Two forearms hold a waiter robot's tray out in front of it. Design the core of one; it is hidden under plastic covers.

Measure forward from the elbow's axis. A 6 mm steel plate from the elbow is welded along the core's outer flank between 55 and 100 mm. The tray's carrier stands on two M5 studs at 202 and 315 mm. Each has a 12 mm spacer that comes in from above and must rest on the core's lowest wall, while the stud runs on out below to a nut. The welded arms scatter, so studs and spacers need 3 mm of play each way across and 1 mm along. M4 screws hold the covers from below at 87, 167 and 297 mm. The hand rests on the core at 328 to 331 mm. The wrist leaves a space 40 mm wide and 41 mm high.

The load is 49 N at 267 mm, doubled by jolts. 300 a year.

The core has to be hollow, with flat walls to weld and screw to, so I saw it from 25 × 25 × 2 mm square steel tube. It is 278 mm long, from 55 to 333 mm, and ends just past the hand's seat.

Load is no problem. Where the weld begins, 98 N × 167 mm = 16.4 N m on a section modulus of 1,187 mm³, with the rounded corners allowed for, gives 14 MPa. The size comes from the slots.

Those in the top are 18 × 14 mm, for the 12 mm spacers and their play. Those underneath are 11 × 7 mm, so the studs pass but the spacers stand on the wall. Tightening a nut then clamps solid metal and can't crush the tube.

The lower wall also has three 6 mm holes for M4 rivet nuts, since 2 mm is too thin to tap. Slots and holes are milled after sawing. The tube is powder-coated once welded.

The model, in CadQuery:

```python
"""Forearm tube. z runs back from its front end, which lies 333 mm ahead of the elbow's axis; y is up.
FORE_X, STUD_X and FORE_SCREW_X are places along the robot, counted backward, with the elbow's axis at 107."""

import cadquery as cq

RIVET_HOLE = 6
TUBE_WALL = 2
CORE = 25
FORE_X = (-226, 52)
SPACER_D = 12
CARRIER_PLAY = (3, 1)  # each way, across and along each forearm
STUD_X = (-208, -95)
FORE_SCREW_X = (-190, -60, 20)


def square_tube(size, wall, length):
    bore = cq.Workplane("XY").rect(size - 2 * wall, size - 2 * wall).extrude(length).edges("|Z").fillet(wall)
    return cq.Workplane("XY").rect(size, size).extrude(length).edges("|Z").fillet(2 * wall).cut(bore)


def carrier_slots(side):
    """On the forearm tube's top (1), for the spacers, or on its underside (-1), for the studs. They take up the scatter of the welded arms."""
    d = SPACER_D if side > 0 else 5
    return (
        cq.Workplane("XZ", origin=(0, side * CORE / 2, 0))
        .pushPoints([(0, x - FORE_X[0]) for x in STUD_X])
        .slot2D(*(d + 2 * play for play in CARRIER_PLAY))
        .extrude(side * 2 * TUBE_WALL)
    )


rivet_holes = (
    cq.Workplane("XZ")
    .pushPoints([(0, x - FORE_X[0]) for x in FORE_SCREW_X])
    .circle(RIVET_HOLE / 2)
    .extrude(CORE)
)

result = (
    square_tube(CORE, TUBE_WALL, FORE_X[1] - FORE_X[0])
    .cut(rivet_holes)
    .cut(carrier_slots(1))
    .cut(carrier_slots(-1))
)
```
